The plug box on a welding robot's elbow needs a cover that also shields the harness where it enters. Positions are x forward, z up, in mm from the elbow's axis, on the box's milled rim.

The rim's corners are (100, 105), (245, 105), (245, 265) and (100, 265), with radii 28, 55, 58 and 36. M4 threads stand at (237, 205), (237, 165), (180, 113), (108, 205) and (165, 257).

The harness, 34 mm thick in its rubber wrap, comes from below and behind at 45°. Its centre passes (122, 132), 18.5 mm off the rim's face. Shield it for 45 mm outward from there. Over the last 25 mm the robot's lower arm swings past on the upper rear side, up to 35 mm off the face, so leave that side free. Expect spatter and knocks. Yearly need: 400.

Box and harness entry make one closed shape with a spout, which sheet metal would need several welded pieces for. At 400 a year a sand casting in A356 gives it in one, and spatter doesn't burn through it.

The wall is 4 mm with 3° of draft. The cover is 50 mm deep at the spout's level, so 46 mm inside, and the wrapped harness reaches 35.5 mm. Further up only the plugs need covering, so the outer face falls away on a 750 mm radius.

The spout points down and back at 45°. Its rear wall is cut away for about 34 mm from the mouth and 38 mm up from the rim, which frees the lower arm's path; the rubber wrap guards the leads there.

Five bosses take M4 screws in 8 mm counterbores whose seats lie 8 mm above the rim, so short screws do. Only the rim and these holes are machined.

The part in CadQuery (millimetres):

```python
"""Elbow cover. From the elbow's axis, x is forward and y is up (the brief's z); z is the height off the box's milled rim."""

import math
import cadquery as cq

CLEAR = 4.5
COUNTERBORE = 8


def polar(radius, angle, about=(0, 0)):
    return about[0] + radius * math.cos(math.radians(angle)), about[1] + radius * math.sin(math.radians(angle))


def inset(arcs, by):
    return [(u, v, radius - by) for u, v, radius in arcs]


def sweeps(arcs):
    """For each arc of an outline: centre, radius, and the angles at which the tangents come in and leave."""
    leave = [
        math.degrees(math.atan2(b[1] - a[1], b[0] - a[0]) - math.acos((a[2] - b[2]) / math.dist(a[:2], b[:2])))
        for a, b in zip(arcs, arcs[1:] + arcs[:1])
    ]
    return [
        (arc[:2], arc[2], a, a + ((b - a) % 360 if arc[2] > 0 else -((a - b) % 360)))
        for arc, a, b in zip(arcs, leave[-1:] + leave, leave)
    ]


def outline(arcs):
    """A wire of the arcs (centre u, v, radius; negative where hollow) and the tangents between them."""
    bows = [[polar(radius, angle, centre) for angle in (a, (a + b) / 2, b)] for centre, radius, a, b in sweeps(arcs)]
    path = cq.Workplane("XY").moveTo(*bows[0][0])
    for bow, following in zip(bows, bows[1:] + bows[:1]):
        path = path.threePointArc(bow[1], bow[2]).lineTo(*following[0])
    return path.close()


ELBOW_COVER_SCREWS = [(237, 205), (237, 165), (180, 113), (108, 205), (165, 257)]
COVER_WALL = 4

SPOUT, SPOUT_ANGLE, SPOUT_RADIUS = (88, 94), 225, 30
ELBOW_COVER = [
    (*polar(25, SPOUT_ANGLE, SPOUT), SPOUT_RADIUS),
    (158, 64, -41),
    (190, 160, 55),
    (187, 207, 58),
    (136, 229, 36),
    (40, 178, -60),
]
SPOUT_RELIEF = [(-34, -10), (10, -10), (10, 38), (-30, 38)]
ELBOW_COVER_DEPTH, ELBOW_COVER_SEAT = 50, 8
ELBOW_COVER_CROWN = (90, 750)  # the height at which it is deepest, and the radius with which it falls away
DRAFT = 3


def cap(arcs, depth, edge):
    """A drafted body with its far face crowned, and the rim of that face rounded."""
    height, radius = ELBOW_COVER_CROWN
    crown = cq.Workplane("YZ", origin=(-50, 0, 0)).moveTo(height, depth - radius).circle(radius).extrude(450)
    body = outline(arcs).extrude(depth + 5, taper=DRAFT).intersect(crown)
    return body.faces(">Z").edges().fillet(edge)


def at_spout(part):
    return part.rotate((0, 0, 0), (0, 0, 1), SPOUT_ANGLE).translate((*SPOUT, 0))


# The hollow leaves a boss round each screw
boss_radius = 6.5 + 0.035 * ELBOW_COVER_DEPTH
boss = cq.Solid.makeCone(
    boss_radius - ELBOW_COVER_DEPTH * math.tan(math.radians(2)), boss_radius, ELBOW_COVER_DEPTH
)
bosses = cq.Workplane("XY").pushPoints(ELBOW_COVER_SCREWS).eachpoint(lambda loc: boss.moved(loc), True)
hollow = cap(inset(ELBOW_COVER, COVER_WALL), ELBOW_COVER_DEPTH - COVER_WALL, 22 - COVER_WALL)
for solid in bosses.vals():
    hollow = hollow.cut(cq.Workplane(obj=solid))

# The spout's mouth, and the relief in its side
mouth = at_spout(
    cq.Workplane("XY")
    .box(90, 120, 100, centered=False)
    .translate((0, -60, -20))
    .rotate((0, 0, 0), (0, 1, 0), -3)
)
relief = at_spout(
    cq.Workplane("XZ")
    .polyline(SPOUT_RELIEF)
    .close()
    .extrude(60)
    .edges("|Y")
    .edges(">Z")
    .edges("<X")
    .fillet(10)
)

cover = cap(ELBOW_COVER, ELBOW_COVER_DEPTH, 22).cut(hollow).cut(mouth).cut(relief)

# Counterbored screw holes
result = (
    cover.copyWorkplane(cq.Workplane("XY", origin=(0, 0, ELBOW_COVER_DEPTH)))
    .pushPoints(ELBOW_COVER_SCREWS)
    .cboreHole(CLEAR, COUNTERBORE, ELBOW_COVER_DEPTH - ELBOW_COVER_SEAT)
)
```
